A crawler's aluminium sprocket sits on a keyed 17 mm shaft and is held by one central M5 screw. The screw needs something to press the sprocket home.

1. The hub's bore is 17 mm; its keyway reaches 10.8 mm from the axis.
2. The shaft ends 0.5 mm below the hub's outer face. The push must go into the hub, and through it into the sleeves and bearing rings behind.
3. The screw pulls with about 3 kN. Its button head is 9.5 mm across.
4. The joint mustn't settle and loosen under a drive that reverses all day.
5. Mud, water and stones reach this place, at the outer edge of the track.
6. The sprocket is changed when worn, so the part comes off and goes on again.

200 a year.

The part bridges a 17 mm hole and is pressed in the middle, so bending sets its thickness. The load moves from about 3.8 mm radius under the head to 10.3 mm on the hub: 3,000 / π × 6.5 = 6,200 N mm across a diameter. At 4 mm thick the modulus is 49 mm³ and the stress 126 MPa, against 235 for S235. At 2 mm it would be about 500 MPa, and the washer would dish.

The outside is 24 mm, which covers the keyway's corners by 0.9 mm and leaves some 213 mm² of contact on the hub. The pressure of 14 MPa is easy for aluminium. The bore is 5.5 mm.

It is laser-cut from plate, tumbled and powder coated. The faces under the screw's head and on the hub are masked, because paint in a clamped joint creeps and the screw would lose its pull. The price is bare steel there, shielded only by the joint itself.

The model, in CadQuery:

```python
"""Hub washer."""

import cadquery as cq

CLEARANCE = {3: 3.4, 4: 4.5, 5: 5.5, 6: 6.6}
HUB_WASHER = (24, 4)  # spans the sprocket's bore and clamps hub, sleeves and inner rings

outside = HUB_WASHER[0]
bore = CLEARANCE[5]
length = HUB_WASHER[1]

result = cq.Workplane("XY").circle(outside / 2).circle(bore / 2).extrude(length)
```
